- Carries one side of a tilting camera in its yoke; a motor carries the other side.
- Datum: the yoke arm's inner face, measured towards the camera along the tilt axis.
- Yoke: 2 mm wall with four M2 clearance holes on a 19 mm circle, and a 12 mm hole in the middle.
- Bearing in the camera: type 688, 8 × 16 × 5, from 3.5 to 8.5 mm. Its inner ring is 10.6 mm across.
- The camera's side has a recess 25.6 mm across, whose floor is at 3.8 mm; it turns through 120°.
- The camera's cable passes along the axis in a PTFE sleeve, 5 mm outside.
- Load: about 4 N across the axis in a landing.
- Needed: 100 a year.

With only 4 N to carry, the interfaces set the sizes. It is a stepped, round part that must run true, so it is turned, with journal, collar and flange cut in one chucking. 7075 keeps it light and holds small threads well.

The flange is 24 mm across, which leaves 0.8 mm all round in the camera's recess, and 3 mm thick, which leaves 0.8 mm to its floor. Its four M2 threads take screws from the yoke's outer side.

A 10 mm collar rises to 3.5 mm and meets only the bearing's inner ring. The journal is 7.97 mm, so it slides into the ring and is held with retaining compound; a press fit would load so small a bearing. It ends 0.5 mm beyond the bearing, with a 0.4 mm chamfer to lead it in.

The 4.8 mm bore grips the cable's sleeve and leaves the journal a 1.6 mm wall.

The part in build123d (millimetres):

```python
"""Trunnion. Hollow for the camera's cable; its flange has the motors' hole circle"""

import math
from build123d import *

CUT = Mode.SUBTRACT
DRIVE_PCD = 19
YOKE_IN = 29.5
TRUNNION_D, TRUNNION_BORE, TRUNNION_FLANGE_D, TRUNNION_FLANGE, TRUNNION_COLLAR = 7.97, 4.8, 24, 3, 10  # slides into its 688 bearing on retaining compound
BEARING_Y = 21
BEARING_W = 5


def polar(radius, angle):
    return radius * math.cos(math.radians(angle)), radius * math.sin(math.radians(angle))


DRIVE_HOLES = [polar(DRIVE_PCD / 2, 45 + 90 * k) for k in range(4)]


def posts(d, places, z0, z1, mode=Mode.ADD):
    with Locations(*[(x, y, (z0 + z1) / 2) for x, y in places]):
        Cylinder(d / 2, abs(z1 - z0), mode=mode)


def figure(points, plane=Plane.XY):
    """A polygon; a third number rounds that corner."""
    with BuildSketch(plane) as sketch:
        Polygon(*[p[:2] for p in points], align=None)
        for x, y, radius in (p for p in points if len(p) > 2 and p[2]):
            fillet(sketch.vertices().sort_by_distance((x, y, 0))[0], radius)
    return sketch.sketch


def turn(profile, mode=Mode.ADD, at=Location()):
    """Revolves an outline of radii and heights about the z axis of a place."""
    frame = Plane(at)
    revolve(figure(profile, Plane(frame.origin, frame.x_dir, -frame.y_dir)), Axis(frame.origin, frame.z_dir), mode=mode)


TRUNNION_SHOULDER = YOKE_IN - BEARING_Y - BEARING_W
TRUNNION_LENGTH = YOKE_IN - BEARING_Y + 0.5

r, bore = TRUNNION_D / 2, TRUNNION_BORE / 2
with BuildPart() as part:
    turn([(bore, 0), (TRUNNION_FLANGE_D / 2, 0), (TRUNNION_FLANGE_D / 2, TRUNNION_FLANGE), (TRUNNION_COLLAR / 2, TRUNNION_FLANGE), (TRUNNION_COLLAR / 2, TRUNNION_SHOULDER),
          (r, TRUNNION_SHOULDER), (r, TRUNNION_LENGTH - 0.4), (r - 0.4, TRUNNION_LENGTH), (bore, TRUNNION_LENGTH)])
    posts(2, DRIVE_HOLES, 0, TRUNNION_FLANGE, CUT)

result = part.part
```
